One of two like pieces that together cover a robot's upper arm. Heights are measured down from the shoulder axis, along the arm.

- It must come off sideways, because the forearm stays on when the wiring is serviced.
- Inside: support rings 70.2 mm across, 8 mm long, centred at 124 and 230 mm.
- On each side of the arm the frame has M3 threads at those two heights, opposite each other. Each piece may use one side's pair.
- Outside: two stretched rubber bands, 13 mm wide, hold whatever is not screwed.
- Room: from 50 mm down to 247 mm, where the forearm folds up.
- Visitors grip and knock it. Indoors.
- Needed: twenty a year.

Coming off sideways means a split tube, and I want one shape for both halves. Each is polycarbonate sheet, cut and bent hot round a former, because it takes knocks without cracking.

The half is 75 mm across outside with a 2 mm wall, so its 71 mm inside goes over the rings with 0.4 mm of play all round. It is 190 mm long, from 55 to 245 mm. It covers 178° rather than 180°, so it lifts off without spreading, and the two halves leave a seam of about 1.3 mm.

Two 3.4 mm holes at the ring heights take M3 screws, both near one edge, 19° in from it. That edge is fixed; the bands hold the other one down. Turned by half a turn, the same piece finds the threads on the opposite side.

The model, in FreeCAD:

```python
"""Upper sleeve. One of two like halves, which come off sideways: two screws hold one edge, the bands the other."""

import math

import FreeCAD as App
import Part
from FreeCAD import Vector

CLEAR = {3: 3.4, 4: 4.5, 5: 5.5, 6: 6.6, 12: 13.5}
SLEEVE_SEAM, SLEEVE_GAP = 20, 1  # degrees from a seam to the screws, and to each half's edge
UPPER_SLEEVE = (75, 190)
UPPER_SLEEVE_Z = -55
UPPER_RINGS = (-124, -230)
SLEEVE_WALL = 2
Z = Vector(0, 0, 1)


diameter, length = UPPER_SLEEVE
base = Vector(0, 0, UPPER_SLEEVE_Z - length)
half = Part.makeCylinder(diameter / 2, length, base, Z, 180 - 2 * SLEEVE_GAP)
half = half.cut(Part.makeCylinder(diameter / 2 - SLEEVE_WALL, length, base, Z))
half.rotate(Vector(0, 0, 0), Z, SLEEVE_GAP)

angle = math.radians(SLEEVE_SEAM)
out = Vector(math.cos(angle), math.sin(angle), 0)
holes = [
    Part.makeCylinder(CLEAR[3] / 2, 3 * SLEEVE_WALL, out * (diameter / 2 - 2 * SLEEVE_WALL) + Z * z, out)
    for z in UPPER_RINGS
]

result = half.cut(holes)
Part.show(result)
```
